The base of a robot arm has a connector plate on its back, and we need the seal behind it. Coolant jets reach this spot, so it has to hold IP65, and it must survive the plate being taken off for service.

Heights are from the base's underside, x from the middle. The plate is flat aluminium, 5 mm thick, 106 wide and 118 high with 6 mm corners, centred at height 75. Eight M4 screws hold it: at x = −47, 0 and 47 on heights 23 and 127, and at x = ±47 on height 75. The casting behind is milled flat, with an opening of 84 × 90 mm around the same centre. Below the opening a recess for an earth screw cuts into the face between x = 26 and 38, down to height 20.5. 450 sets a year.

Eight M4 screws and a 5 mm plate can't squeeze a wide sheet evenly. A gasket over the whole face would cover about 4,800 mm². This one is a band only 4 mm wide along the plate's edge, with a 10 mm eye round each screw, and covers about 2,000 mm². The same screws therefore press it more than twice as hard.

The band's width also suits the earth recess: along the lower edge it ends at height 20, half a millimetre short of it. The eyes have 4.5 mm holes and join the band, so the gasket stays in one piece and the screws hold it in place during assembly.

It is 1 mm nitrile, which stands coolant and oil, and is meant to be squeezed by 15%. A laser cuts it from sheet, so no die has to be paid for.

The model, in build123d:

```python
"""Connector gasket."""

import math
from dataclasses import dataclass
from functools import cache
from build123d import *

BASE_TOP = 169
GASKET = 1
GASKET_BAND = 4  # under a flat plate, so that its screws can squeeze it
GASKET_EYE = 10
PITCH = {2.5: 0.45, 3: 0.5, 4: 0.7, 5: 0.8, 6: 1, 8: 1.25}
CLEARANCE = {2.5: 2.9, 3: 3.4, 4: 4.5, 5: 5.5, 6: 6.6, 8: 9, 12: 13.5}


def polar(radius, angles):
    return [(radius * math.cos(math.radians(a)), radius * math.sin(math.radians(a))) for a in angles]


def spread(count, start=None):
    """Even angles round a circle, half a step off zero unless a start is given."""
    return [(180 / count if start is None else start) + 360 * k / count for k in range(count)]


def corners(x, y, centre=(0, 0)):
    return [(centre[0] + i * x, centre[1] + j * y) for i, j in ((1, 1), (-1, 1), (-1, -1), (1, -1))]


def facing(way, at):
    """The plane that looks along an axis, at that coordinate."""
    normal = Vector(*(int(way[0] + "1") * (way[1] == axis) for axis in "XYZ"))
    across = {"+X": (0, 1, 0), "-X": (0, -1, 0), "+Y": (-1, 0, 0)}.get(way, (1, 0, 0))
    return Plane(normal * (at * int(way[0] + "1")), x_dir=across, z_dir=normal)


def outline(points, plane=Plane.XY, radius=0):
    """A face through the points; a third number, or radius, rounds that corner."""
    with BuildSketch(plane, mode=Mode.PRIVATE) as sketch:
        Polygon(*[p[:2] for p in points], align=None)
        for x, y, *own in points:
            if own or radius:
                fillet(sketch.vertices().sort_by_distance((x, y, 0))[0], own[0] if own else radius)
    return sketch.sketch


def lathe(points, plane=Plane.XY, mode=Mode.ADD):
    """Revolves a half section of (diameter, height) about the plane's normal."""
    half = outline([(d / 2, *rest) for d, *rest in points], Plane(plane.origin, x_dir=plane.x_dir, z_dir=-plane.y_dir))
    return revolve(half, Axis(plane.origin, plane.z_dir), mode=mode)


@dataclass
class Holes:
    """Like holes that go down from a plane. A thread is drawn plain, with its drilled end below it."""
    plane: Plane
    spots: list
    d: float
    depth: float
    kind: str = "plain"  # plain, tapped, reamed or flat
    through: bool = False
    above: float = 0  # metal that stands over the plane
    sink: float = 0  # diameter of a countersink
    fine: float = 0  # a fine pitch

    @property
    def pitch(self):
        return self.fine or PITCH[self.d]

    @property
    def drill(self):
        return self.d - self.pitch if self.kind == "tapped" else self.d - 0.2 * (self.kind == "reamed")

    @property
    def drill_depth(self):
        return self.depth + (0 if self.through else 2 * self.pitch if self.kind == "tapped" else 0.5 * (self.kind == "reamed"))

    def seats(self, depth=0):
        """Where the screws sit."""
        return [self.plane.location * Pos(x, y, -depth) for x, y in self.spots]

    def reversed(self):
        """The same through holes, from their other end."""
        plane = Plane(self.plane.offset(-self.depth).origin, x_dir=self.plane.x_dir, z_dir=-self.plane.z_dir)
        return Holes(plane, [(x, -y) for x, y in self.spots], self.d, self.depth, through=True)

    def solids(self):
        mouth = [(self.sink, 0), (self.d, (self.d - self.sink) / 2)] if self.sink else [(self.d, self.above)]
        points = [(0, self.above), *mouth, (self.d, -self.depth)]
        if self.drill_depth > self.depth:
            points += [(self.drill, -self.depth), (self.drill, -self.drill_depth)]
        points.append((0, -self.drill_depth - (0 if self.through or self.kind == "flat" else 0.3 * self.drill)))
        with BuildPart(mode=Mode.PRIVATE) as hole:
            lathe(points)
        return [hole.part.solid().moved(seat) for seat in self.seats()]


def radial(place, radius, angle, height, *sizes, **more):
    """One hole that points at the z axis of a place."""
    return Holes(Plane(place * Rot(0, 0, angle) * facing("+X", radius).location), [(0, height)], *sizes, **more)


EARTH_BOLT = (4, 8)


def earth_hole(plane, spot):
    return Holes(plane, [spot], EARTH_BOLT[0], EARTH_BOLT[1] + 2, "tapped")


def zero_mark(place, radius, angle, height):
    """Each joint has such a hole on both sides of its seam. A two-pin gauge enters both at the joint's zero, and the encoder is set there."""
    return radial(place, radius, angle, height, 3, 2.5, above=2)


BASE_D = (168, 176)  # at the floor, at the top
FOOT_CIRCLE = 212
FOOT_HEIGHT = 22
FOOT_SEAT = 17
PORCH = (-100, 54, 140)  # the connector box: its face, half width and height
PANEL_MIDDLE = 75
FLOOR_RECESS = (156, 9)
PANEL = facing("-X", PORCH[0])
PANEL_SCREWS = [(47 * i, PANEL_MIDDLE + 52 * j) for i in (-1, 0, 1) for j in (-1, 0, 1) if i or j]
BASE_EARTH = (32, 26)  # under the window, behind the connector plate
BASE_LEDGE = ([(*p, 5.3) for p in corners(6, 11, (BASE_EARTH[0], BASE_EARTH[1] + 5.5))], 7)  # outline and depth
BASE_HOLES = {
    "feet": Holes(Plane.XY.offset(FOOT_SEAT), polar(FOOT_CIRCLE / 2, spread(3, 0)), CLEARANCE[12], FOOT_SEAT, through=True),
    "washers": Holes(Plane.XY.offset(FOOT_HEIGHT + 1), polar(FOOT_CIRCLE / 2, spread(3, 0)), 25, FOOT_HEIGHT + 1 - FOOT_SEAT, "flat"),
    "floor": Holes(facing("-Z", FLOOR_RECESS[1]), polar(71, spread(6)), 4, 8, "tapped"),
    "panel": Holes(PANEL, PANEL_SCREWS, 4, 8, "tapped"),
    "earth": earth_hole(PANEL.offset(-BASE_LEDGE[1]), BASE_EARTH),
    "pins": Holes(facing("-Z", 0), polar(88, (120, 240)), 8, 10, "reamed"),  # 8 H7, for the pedestal's two locating pins
    "zero": zero_mark(Location(), BASE_D[1] / 2, 100, BASE_TOP - 12),
}


def gasket(edge, window, spots):
    with BuildPart() as sheet:
        with BuildSketch():
            add(edge)
            add(window, mode=Mode.SUBTRACT)
            with Locations(*spots):
                Circle(CLEARANCE[4] / 2, mode=Mode.SUBTRACT)
        extrude(amount=GASKET)
    return sheet.part


def narrow_gasket(edge, spots):
    """A band along an edge, with an eye round each screw."""
    with BuildSketch(mode=Mode.PRIVATE) as window:
        add(edge)
        offset(amount=-GASKET_BAND)
        with Locations(*spots):
            Circle(GASKET_EYE / 2, mode=Mode.SUBTRACT)
    return gasket(edge, window.sketch, spots)


PANEL_OUTLINE = [(*p, 6) for p in corners(53, 59, (0, PANEL_MIDDLE))]


@cache
def make_connector_gasket():
    return narrow_gasket(outline(PANEL_OUTLINE), BASE_HOLES["panel"].spots)


result = make_connector_gasket()
```
